- The coloured upper shell of a camera drone: covers electronics and battery, and comes off for service.
- Datum: floor under the middle of the rotors; x forward, z up.
- Chassis: rim at z = 139, 53 mm wide at the tail and 82 mm at the hips, falling to z = 131 ahead of x = 122. Two 2.6 mm posts at (98, ±38), shoulder z = 141, top z = 148; a 0.8 mm clip wire crosses each at z = 145.6.
- Tail face at x = −41.5, with a pilot for a 2 mm screw at z = 134.
- Power button: 10 mm across at (−2, 0), top at z = 164; its 13 mm flange, up to z = 156.2, must stay captive.
- Arm sleeves: 23.6 mm across at the lip; axes at z = 125; rear mouths at (29.4, ±45.4), running in at 28° to x; front mouths at (139.3, ±62.5), running in at 80°; screw heads reach z = 139.
- An aerial stands to z = 152 at (125.5, 0).
- A separate glossy cover closes the nose.
- Blades pass overhead at z = 171.
- 30,000 a year, visible from all sides.

A visible double-curved shell in this number is an injection moulding. ABS takes the shine of a polished cavity. The skin is 1.2 mm throughout, and the sides lean inward so that the shell draws straight up. Leaving the nose to its own cover keeps an undercut chin out of this mould.

A central hump gives height for switch and aerial, with its crown at about 169 mm, just below the blades' level. Lower shoulders and wings spread over the chassis and the rear arm roots. Arches over the rear sleeves rise to 140.2 mm, 1.2 mm above the screw heads.

At each post a pad, 6.4 mm across at its top, fills the height from the shoulder to 144.9 mm, so the clip holds the shell down with 0.3 mm of play. Above the skin the pad narrows upward, and below it downward, to 6 mm at the shoulder; a single taper that widened all the way down would undercut the core by about 0.1 mm. The skin slopes across the pad, so the two tapers meet within the skin and not at one level. A 9 mm wide tab takes the tail screw; its cross hole needs the mould's one slide. The button's hole is about 11 mm, which passes the button and keeps its flange inside.

The part in CadQuery (millimetres):

```python
"""Canopy."""

import math
import cadquery as cq

ARM_Z = 125  # the arms' axes above the floor
REAR_ROTOR = (-156, 144)  # on the left side
REAR_SWEEP = 28  # out from the centre line
REAR_REACH = 210  # rotor axis to the mouth of the root sleeve
CLEAR_D = 2.2
LIP_D = 23.6
TAIL_X = -41.5
CANOPY_POST, POST_SHOULDER, POST_TOP, POST_D, CLIP_Z = (98, 38), 141, 148, 2.6, 145.6
TAIL_SCREW_Z = 134
BUTTON_X = -2
BUTTON_D = 10
SKIN = 1.2
SPINE_ROWS = [  # x, half width, underside, top, fullness, widest line
    (-25, 24, 125, 158.8, 2.6, 136), (15, 24.8, 120, 161.4, 2.5, 134), (42, 25, 116, 165, 2.5, 133), (70, 25, 112, 167.6, 2.5, 132), (95, 24.6, 108, 169.2, 2.45, 130),
    (112, 24.8, 105, 167.6, 2.4, 128), (126, 25, 103.5, 163.6, 2.3, 127), (137, 25, 103, 158.6, 2.3, 126), (170, 24.4, 103.5, 153.4, 2.3, 125)]
SPINE_ENDS = dict(start=(22, "cone"), end=(25, "dome"))
SHOULDER_ENDS, WING_ENDS = dict(start=(14, "drum"), end=(16, "dome"), count=32), dict(end=(9, "dome"))
SHOULDER_ROWS = [
    (-43.4, 35, 125, 150.4, 2.7, 136), (0, 35.8, 124, 154, 2.6, 134), (24, 35.4, 124, 157, 2.5, 133), (60, 35, 124, 158.4, 2.5, 133),
    (95, 33.4, 124, 156.4, 2.5, 133), (114, 32, 124, 153, 2.5, 133), (140, 30.6, 124, 150, 2.5, 133)]
WING_ROWS = [
    (14, 27, 120, 142, 2.5, 132), (25, 38, 120, 144.5, 2.5, 130), (36, 52, 118, 146.5, 2.4, 127), (47, 57.5, 118, 147, 2.3, 126),
    (60, 56.5, 118, 147, 2.4, 126), (75, 51, 120, 147, 2.8, 129), (90, 46.5, 124, 146.5, 3.2, 133), (104, 47, 124, 146.3, 3.2, 133),
    (116, 49, 124, 145.5, 3.1, 133), (134, 48, 124, 144.5, 3, 133)]
CHEEK_ROWS = [(0, 112, 154, 148.5, 3.2), (14, 113, 154, 148.3, 3.2), (26, 115, 153.6, 147.3, 3.2), (36, 118, 152.8, 144.8, 3),
              (45, 120, 153.2, 143.4, 2.9), (54, 121, 154.6, 142.6, 2.9)]  # y, rear, front, top, fullness
CHEEK_FOOT = 102
CANOPY_RIM = [(-70, 140.2), (-25, 140.2), (12, 137), (28, 136.5), (42, 130.5), (62, 130.5), (86, 136.5), (134, 136.5), (141, 111), (152, 107), (190, 107)]  # x, z
CHEEK_EDGE = [(52.5, 100), (48.5, 150)]  # y, z
CHEEK_RIM = [(20, 100), (24, 107.6), (31, 111.6), (43, 111.4), (52.5, 117), (80, 117), (80, 100)]  # y, z; the cheeks do not curl under
LAP_EDGE = [(112, 176), (142, 140)]  # x, z: where the spine ends under the nose
TAIL_TAB = (9, 129.5)
SLEEVE_PLACES = [
    cq.Location((REAR_ROTOR[0], side * REAR_ROTOR[1], ARM_Z), (0, 0, -side * REAR_SWEEP)) * cq.Location((REAR_REACH, 0, 0))
    for side in (-1, 1)]


def both_sides(points):
    """A closed outline, or a pattern, from its half on the +y side."""
    return [*points, *((x, -y) for x, y in reversed(points))]


def slope(degrees):
    return math.tan(math.radians(degrees))


def section(x, y0, y1, z0, z1, n, mid, lean_rate):
    """A superellipse across x whose halves lean in from the widest line by the draft."""
    y, half, edges = (y0 + y1) / 2, (y1 - y0) / 2, []
    for high, power in zip((z1 - mid, z0 - mid), n):
        lean = min(lean_rate * abs(high), 0.6 * half)
        turns = [k * math.pi / 400 for k in range(401)]
        rise = [abs(math.sin(t)) ** (2 / power) if 0 < k < 400 else 0 for k, t in enumerate(turns)]
        fine = [cq.Vector(x, y + (half - lean * r) * math.copysign(abs(math.cos(t)) ** (2 / power), math.cos(t)), mid + high * r) for t, r in zip(turns, rise)]
        run = [0]
        for a, b in zip(fine, fine[1:]):
            run.append(run[-1] + (b - a).Length)
        points = [fine[0]]
        for k in range(1, 12):
            s = run[-1] * k / 12
            i = sum(r <= s for r in run) - 1
            points.append(fine[i] + (fine[i + 1] - fine[i]) * ((s - run[i]) / (run[i + 1] - run[i])))
        points.append(fine[-1])
        ways = [cq.Vector(0, -lean, way * high).normalized() * (run[-1] / 12) for way in (1, -1)]
        edges.append(cq.Edge.makeSpline(points, tangents=ways, parameters=list(range(13)), scale=False))
    return cq.Wire.assembleEdges(edges)


def rounded(row, depth, how):
    """Rows that close an end over a depth, as a "dome", or as an upright "drum" or "cone" with round shoulders."""
    x, y0, y1, z0, z1, n, mid = row
    y, out = (y0 + y1) / 2, []
    for f in (0.12, 0.2, 0.3, 0.4, 0.5, 0.6, 0.7, 0.8, 0.87, 0.93, 0.97, 0.99, 1):
        tall, full = (f, n) if how == "dome" else (1 - (1 - f) ** {"drum": 2.3, "cone": 1.8}[how], tuple(2.2 + (p - 2.2) * f * f for p in n))
        out.append((x + depth * (1 - math.sqrt(1 - f * f)), y + (y0 - y) * f, y + (y1 - y) * f, mid + (z0 - mid) * tall, mid + (z1 - mid) * tall, full, mid))
    return out


def even(rows, count):
    """Rows at even steps, on curves that pass through the given ones and never overshoot them."""
    flat = [(*r[:5], *r[5], r[6]) for r in rows]
    steps = [math.hypot(b[0] - a[0], max(abs(v - u) for u, v in zip(a[1:5], b[1:5]))) for a, b in zip(flat, flat[1:])]
    rates = [[(v - u) / h for u, v in zip(a, b)] for a, b, h in zip(flat, flat[1:], steps)]
    slopes = [rates[0], *([2 * p * q / (p + q) if p * q > 0 else 0 for p, q in zip(a, b)] for a, b in zip(rates, rates[1:])), rates[-1]]
    out = []
    for i in range(count):
        s, k = i * sum(steps) / (count - 1), 0
        while k < len(steps) - 1 and s > steps[k]:
            s, k = s - steps[k], k + 1
        t, h = s / steps[k], steps[k]
        r = [(1 + 2 * t) * (1 - t) ** 2 * a + t * (1 - t) ** 2 * h * p + t * t * (3 - 2 * t) * b + t * t * (t - 1) * h * q
             for a, b, p, q in zip(flat[k], flat[k + 1], slopes[k], slopes[k + 1])]
        out.append((*r[:5], (r[5], r[6]), r[7]))
    return out


def body(rows, wall=0.0, start=None, end=None, count=22, draft=1.5):
    """A smooth solid through the rows, or the room a wall inside it. start and end are (depth, how) of a closed end."""
    rows = [(*r[:5], (r[5], r[5]), r[6]) for r in rows]
    near = lambda k: (rows[max(k - 1, 0)], rows[min(k + 1, len(rows) - 1)])
    rate = lambda k, i: (near(k)[1][i] - near(k)[0][i]) / (near(k)[1][0] - near(k)[0][0])
    rows = [(r[0], *(r[i] + wall * math.hypot(1, rate(k, i)) * (1 if i % 2 else -1) for i in range(1, 5)), *r[5:]) for k, r in enumerate(rows)]
    for way, how in ((1, start), (-1, end)):
        first, *rest = rows[::way]
        first = (first[0] + way * (wall if how else -bool(wall)), *first[1:])
        rows = ((rounded(first, way * (how[0] - wall), how[1]) if how else [first]) + rest)[::way]
    rows = even(rows, count)
    steep = [min(math.hypot(1, max(abs(rate(k, 1)), abs(rate(k, 2)))), 4) for k in range(len(rows))]
    return cq.Solid.makeLoft([section(*r, slope(draft) * s) for r, s in zip(rows, steep)])


def pins(spots, d, root, tip, draft):
    """Upright bosses or holes, d across at their tip and wider by the draft at their root."""
    way, high = (1 if tip > root else -1), abs(tip - root)
    pin = cq.Solid.makeCone(d / 2 + high * slope(draft), d / 2, high, cq.Vector(0, 0, root), cq.Vector(0, 0, way))
    return cq.Workplane("XY").pushPoints(spots).eachpoint(lambda place: pin.moved(place))


def prism(outline, plane, start, end):
    """A polygon on a plane, drawn out square to it from start to end."""
    return cq.Workplane(plane).workplane(offset=start).polyline(outline).close().extrude(end - start)


def cradle_cut(radius, high, start, end, lean=3):
    """A round-bottomed notch along x, open toward +z."""
    edge_y, edge_z = radius * math.cos(math.radians(lean)), -radius * math.sin(math.radians(lean))
    wide = edge_y + (high - edge_z) * slope(lean)
    return (
        cq.Workplane("YZ")
        .workplane(offset=start)
        .moveTo(-edge_y, edge_z)
        .threePointArc((0, -radius), (edge_y, edge_z))
        .lineTo(wide, high)
        .lineTo(-wide, high)
        .close()
        .extrude(end - start)
    )


def spine(wall=0.0):
    return body([(x, -w, w, z0, z1, n, mid) for x, w, z0, z1, n, mid in SPINE_ROWS], wall, count=36, **SPINE_ENDS)


def cheeks(wall=0.0):
    rows = [(-y, *rest) for y, *rest in reversed(CHEEK_ROWS[1:])] + CHEEK_ROWS
    across = body([(y, -front, -rear, CHEEK_FOOT - 8, top, n, CHEEK_FOOT - 3) for y, rear, front, top, n in rows], wall, count=16)
    return cq.Workplane(obj=across).rotate((0, 0, 0), (0, 0, 1), 90)


def canopy_bulk(wall=0.0):
    """Spine, shoulders, wings and cheeks as one solid, or the room a wall inside it."""
    (x0, z0), (x1, z1) = LAP_EDGE
    bulk = cq.Workplane(obj=spine(wall)).cut(prism([(x0, z0), (x1, z1), (x1, 90), (190, 90), (190, z0)], "XZ", -50, 50))
    for rows, ends in ((SHOULDER_ROWS, SHOULDER_ENDS), (WING_ROWS, WING_ENDS)):
        bulk = bulk.union(body([(x, -w, w, z0, z1, n, mid) for x, w, z0, z1, n, mid in rows], wall, **ends))
    return bulk.union(cheeks(wall))


def under_canopy():
    """All that lies below the canopy's rim, with arches for the rear sleeves."""
    below = prism([*CANOPY_RIM, (CANOPY_RIM[-1][0], 80), (CANOPY_RIM[0][0], 80)], "XZ", -80, 80)
    arch = cradle_cut(LIP_D / 2 + 0.4, 20, -12, 17.5).rotate((0, 0, 0), (1, 0, 0), 180).translate((0, 0, 3))
    for place in SLEEVE_PLACES:
        below = below.union(arch.val().moved(place))
    return below.union(prism(CHEEK_RIM, "YZ", 130, 189).mirror("XZ", union=True))


def beside_cheeks():
    (y0, z0), (y1, z1) = CHEEK_EDGE
    return prism([(y0, z0), (y1, z1), (80, z1), (80, z0)], "YZ", 116, 190).mirror("XZ", union=True)


def canopy_pads():
    """They narrow upward from the skin; the room inside the canopy trims them below it."""
    return pins(both_sides([CANOPY_POST]), 6.4, POST_SHOULDER, CLIP_Z - 0.7, 3)


def pad_feet():
    """The pads' parts below the skin, which narrow downward to draw off the core; their upper ends lie inside the pads."""
    return pins(both_sides([CANOPY_POST]), 6, CLIP_Z - 1.5, POST_SHOULDER, 3)


def button_hole():
    return pins([(BUTTON_X, 0)], BUTTON_D + 1, 170, 150, 0.6)


def post_holes():
    return (
        cq.Workplane("XY", origin=(0, 0, POST_SHOULDER - 2))
        .pushPoints(both_sides([CANOPY_POST]))
        .circle((POST_D + 0.4) / 2)
        .extrude(POST_TOP - POST_SHOULDER + 2)
    )


def tail_tab():
    wide, low = TAIL_TAB
    outside = TAIL_X - 0.1 - 1.5
    return prism([(outside, low), (TAIL_X - 0.1, low), (TAIL_X + 0.02, 144.6), (outside + 0.2, 141.8)], "XZ", -wide / 2, wide / 2)


def tab_hole():
    return cq.Workplane("YZ", origin=(TAIL_X - 5, 0, TAIL_SCREW_Z)).circle(CLEAR_D / 2).extrude(6)


canopy = (
    canopy_bulk()
    .cut(under_canopy().add(beside_cheeks()))
    .union(canopy_pads())
    .cut(canopy_bulk(SKIN))
    .union(pad_feet())
    .union(tail_tab())
    .cut(button_hole())
    .cut(post_holes())
    .cut(tab_hole())
)

result = canopy
```
